Under each corner of a rolling load deck hangs a bogie with two rollers between two side plates. Design the outer plate.

Datum: midway between the rollers' axes, at their height.
- The axes are 444 mm apart. Each roller is 120 mm across and turns on a fixed pin of 40 mm.
- The plate is welded to the underside of a deck beam, 78 mm up. The deck plate on top of the beam is 575 mm long and centred over the datum; at the front bogies the beam ends flush with it.
- The rail's top lies 60 mm below the axes, and the plate must not touch it.
- One roller can carry 16 kN, shared with the inner plate.
- A hook's 42 mm boss is welded to the outer face, 15 mm below the datum.
- Both pins must be parallel and in line with the inner plate's holes.
- Indoors, at walking pace or slower. Quantity: 48 a year.

Each pin end brings 8 kN, which on a 40 mm hole in 20 mm plate is only 8,000 / (40 x 20) = 10 MPa. The thickness is there for a stiff weld to the deck beam, a steady seat for the pin and a firm base for the hook's boss.

The plate is a plain rectangle of 559 x 118 mm, laser-cut from S355. It stops 8 mm inside the deck plate's edge at each end, which at the front bogies, too, leaves room on the beam for the weld to run round. Its lower edge is 40 mm below the axes: 20 mm of steel remains under each pin, and 20 mm of air above the rail. The roller's force acts upward, into the deeper side of the plate.

Welding pulls the two plates out of line, so the pins' seats are bored to 40 mm afterwards, through both plates in one pass.

The part in CadQuery (millimetres):

```python
"""Outer cheek."""

import cadquery as cq

BEAM_Z = 245
BEAM = (150, 250, 8)
BEAM_TOP = BEAM_Z + BEAM[1]
PLATE = 20
CROSS_TOP = BEAM_TOP + BEAM[1]
SLIDE_PAD, SHIM, SHOE = (300, 150, 10), 1, (200, 200, 22)  # these lie under the rail and add to its height
SHOE_Z = CROSS_TOP + PLATE + SHIM + SLIDE_PAD[2]
CARRIER = (120, 160, 6)
RAIL_FLANGE = (80, 20)
RAIL_WEB = (15, 92)
RAIL_Z0 = SHOE_Z + SHOE[2] + CARRIER[1]
RAIL_TOP = RAIL_Z0 + 2 * RAIL_FLANGE[1] + RAIL_WEB[1]
DECK_Z = 1228
DECK_PLATE = (575, 30)
BOGIE_PIN = 222
CHEEK_Z = 1110
ROLLER_D = 120
PIN_D = 40
ROLLER_Z = RAIL_TOP + ROLLER_D / 2

result = (
    cq.Workplane("XY", origin=(0, CHEEK_Z - ROLLER_Z, 0))
    .box(DECK_PLATE[0] - 2 * 8, DECK_Z - CHEEK_Z, PLATE, centered=(True, False, True))
    .edges("|Z and <Y")
    .fillet(5)
    .faces(">Z")
    .workplane(origin=(0, 0, 0))
    .pushPoints([(BOGIE_PIN, 0), (-BOGIE_PIN, 0)])
    .hole(PIN_D)
)
```
